Everything on a sliding patient tabletop hangs on this one piece, which joins the top to its guides.

Datum: its centre, x along the table.
- Below: four guide blocks at x = +-66, y = +-150, each 84 x 48 mm with four M6 threads 35 mm apart.
- Two holding magnets at y = +-95, with M6 threads at x = +-50.
- The nut of the drive screw, with M6 threads at x = +-20, y = 19 and 41. All these tops are level.
- Above: the tabletop lies flat on it, and four M10 screws come down at x = +-80, y = +-105.

A 200 kg patient's centre is 1.24 m ahead, and the top's own 40 kg are 0.94 m ahead. The tabletop's keel starts at x = -117, and the frame leaves 200 mm on either side. 300 a year; spilled fluids may reach it.

The overhang gives 1,962 x 1.24 + 392 x 0.94 = 2.8 kN m. Between block rows 132 mm apart that is 10.6 kN per block, down in front and up behind. The weight itself adds 0.6 kN, so the front blocks carry 11.2 kN.

Each M10 screw is 45 mm further in than its block, so the plate bends between them: 11.2 kN x 45 mm = 500 N m. Spread over 100 mm of a 15 mm plate, that gives 133 MPa. At 10 mm thick it would be 300 MPa, too close to the yield of S355.

As all the units below are level, a flat plate will do: 230 x 380 x 15 mm, laser cut, with 8 mm corners. It covers the blocks fully and stays clear of keel and frame.

The M6 screws are countersunk from above, since the tabletop must lie flat on their heads. The M10 threads are tapped right through the plate, which leaves no nuts to reach from below. Zinc plating protects the steel where fluids get in.

The part in build123d (millimetres):

```python
"""Top carriage. The origin is on the floor, at the table's swivel axis: the plate's centre lies at x = 335, and its underside at z = 884."""

import math
from typing import NamedTuple
from build123d import *

PITCH = {3: 0.5, 4: 0.7, 5: 0.8, 6: 1, 8: 1.25, 10: 1.5, 12: 1.75, 16: 2, 20: 2.5}
CLEARANCE = {3: 3.4, 4: 4.5, 5: 5.5, 6: 6.6, 8: 9, 10: 11, 12: 13.5, 16: 17.5}
COUNTERBORE = {3: 6.5, 4: 8.5, 5: 10.5, 6: 11.5, 8: 15, 10: 18, 12: 20}
GUIDE_BLOCK = (48, 84, 36)
GUIDE_HOLES = 17.5
CRADLE_Z = (780, 800)
FRAME_FLOOR_T = 12
LONG_RAIL_Y = 150
LONG_SLIDE = (-780, 470)
TOP_CARRIAGE_X = 335
TOP_CARRIAGE = (230, 380, 15)
MAGNET_HOLES = 100
LONG_SCREW_AT = (30, 862)
CUT = Mode.SUBTRACT
PZ = (0, 0, 1)
HERE, SIDES = Location(), (-1, 1)
PLANES = {"x": (Plane.YZ, 1), "y": (Plane.XZ, -1), "z": (Plane.XY, 1)}


def aim(point, way, x=None):
    """A place at the point, its z along the way."""
    return Plane(point, x_dir=x, z_dir=way).location


def corners(dx, dy, z=0, way=PZ, x=0, y=0):
    return [aim((x + i * dx, y + j * dy, z), way) for i in SIDES for j in SIDES]


def outline(points):
    """A face through (u, v) corners; a third number rounds the corner, or chamfers it if negative, and ("arc", u, v) bends the side through that point."""
    if isinstance(points, Face):
        return points
    plain, edges = [p[1:] if p[0] == "arc" else p[:2] for p in points], []
    back = lambda p, q: tuple(u + (u - v) * p[2] / math.dist(p[:2], q) for u, v in zip(p[:2], q))
    points = [q for k, p in enumerate(points) for q in ([back(p, plain[k - 1]), back(p, plain[(k + 1) % len(plain)])] if p[0] != "arc" and len(p) == 3 and p[2] < 0 else [p])]
    if sum(a[0] * b[1] - a[1] * b[0] for a, b in zip(plain, plain[1:] + plain[:1])) < 0:
        points = points[::-1]
    for k, p in enumerate(points):
        if p[0] != "arc":
            q = points[(k + 1) % len(points)]
            edges.append(Edge.make_three_point_arc(p[:2], q[1:], points[(k + 2) % len(points)][:2]) if q[0] == "arc" else Edge.make_line(p[:2], q[:2]))
    face = Face(Wire(edges))
    for p in points:
        if p[0] != "arc" and len(p) == 3 and p[2]:
            face = face.fillet_2d(p[2], [min(face.vertices(), key=lambda v: math.dist((v.X, v.Y), p[:2]))])
    return face if face.normal_at().Z > 0 else -face


def rect(u0, u1, v0, v1, r=0, r1=None):
    """Corners of a rectangle, rounded by r at u0 and by r1 at u1."""
    r1 = r if r1 is None else r1
    return [(u0, v0, r), (u1, v0, r1), (u1, v1, r1), (u0, v1, r)]


def prism(axis, points, a, b, mode=Mode.ADD, at=HERE, taper=0):
    """Extrudes an outline (in y z, x z or x y) along the axis from a to b."""
    plane, sign = PLANES[axis]
    face = (at * plane.offset(sign * a).location) * outline(points)
    way = Plane(at * plane.location).z_dir * sign * math.copysign(1, b - a)
    extrude(face if face.normal_at().dot(way) > 0 else -face, amount=abs(b - a), taper=taper, mode=mode)


def block(x0, x1, y0, y1, z0, z1, r=0, mode=Mode.ADD, at=HERE):
    prism("z", rect(x0, x1, y0, y1, r), z0, z1, mode, at)


class Bolts(NamedTuple):
    """Like screws: each place is where a head bears, and its z points away from the work."""
    kind: str
    d: int
    length: float
    grip: float
    places: list
    sink: float = 0  # depth of the counterbore
    past: float = 0  # the thread runs this much further, through a wall

    def moved(self, *frames):
        return self._replace(places=[f * p for f in frames for p in self.places])

    @property
    def depth(self):
        return self.length + self.past + math.ceil(1.6 * PITCH[self.d])


def drill(*patterns, frame=HERE):
    """Cuts the clearance holes, counterbores and threads of screws; frame is the piece's place among them."""
    for b in patterns:
        r, hole, top = b.d * (0.4 if b.kind == "Forming screw" else 0.5), CLEARANCE[b.d] / 2, 0.4 * b.d
        steps = [(0, -b.depth), (r, -b.depth)]
        if b.kind == "Countersunk screw":
            steps += [(r, -b.grip), (hole, -b.grip), (hole, hole - 1.12 * b.d), (1.12 * b.d, 0), (0, 0)]
        elif not b.grip:
            steps += [(r, top), (0, top)]
        elif b.sink:
            steps += [(r, -b.grip), (hole, -b.grip), (hole, 0), (COUNTERBORE[b.d] / 2, 0), (COUNTERBORE[b.d] / 2, b.sink + top), (0, b.sink + top)]
        else:
            steps += [(r, -b.grip), (hole, -b.grip), (hole, top), (0, top)]
        tool = Solid.revolve(Plane.XZ * outline(steps), 360, Axis.Z)
        add([frame.inverse() * p * tool for p in b.places], mode=CUT)


FRAME_Z = CRADLE_Z[1] + GUIDE_BLOCK[2]
CARRIAGE_PLATE_Z = FRAME_Z + FRAME_FLOOR_T + GUIDE_BLOCK[2]
LONG_RAILS = [Pos(TOP_CARRIAGE_X + sum(LONG_SLIDE) / 2, s * LONG_RAIL_Y, FRAME_Z + FRAME_FLOOR_T) for s in SIDES]
LONG_BLOCKS = [[p * Pos(s * 66 - sum(LONG_SLIDE) / 2, 0, 0) for s in SIDES] for p in LONG_RAILS]


def block_bolts(plate, blocks=((HERE,),)):
    """Flush in a plate of that thickness, into the guide blocks."""
    return Bolts("Countersunk screw", 6, 5 * round(plate / 5 + 2), plate, corners(GUIDE_HOLES, GUIDE_HOLES, GUIDE_BLOCK[2] + plate)).moved(*(p for row in blocks for p in row))


LONG_MAGNETS = [Pos(TOP_CARRIAGE_X, s * 95, FRAME_Z + FRAME_FLOOR_T) for s in SIDES]
MAGNET_BOLT = lambda plate: block_bolts(plate)._replace(places=[Pos(s * MAGNET_HOLES / 2, 0, GUIDE_BLOCK[2] + plate) for s in SIDES])
LONG_NUT_BOLTS = block_bolts(TOP_CARRIAGE[2])._replace(places=corners(20, 11, CARRIAGE_PLATE_Z + TOP_CARRIAGE[2], x=TOP_CARRIAGE_X, y=LONG_SCREW_AT[0]))
TOP_BOLTS = Bolts("Cap screw", 10, 45, 32, corners(80, 105, CARRIAGE_PLATE_Z + TOP_CARRIAGE[2] + 32, x=TOP_CARRIAGE_X), sink=16, past=4)

(length, width, t), x = TOP_CARRIAGE, TOP_CARRIAGE_X
with BuildPart() as part:
    block(x - length / 2, x + length / 2, -width / 2, width / 2, CARRIAGE_PLATE_Z, CARRIAGE_PLATE_Z + t, 8)
    drill(block_bolts(t, LONG_BLOCKS), TOP_BOLTS, MAGNET_BOLT(t).moved(*LONG_MAGNETS), LONG_NUT_BOLTS)

result = part.part
```
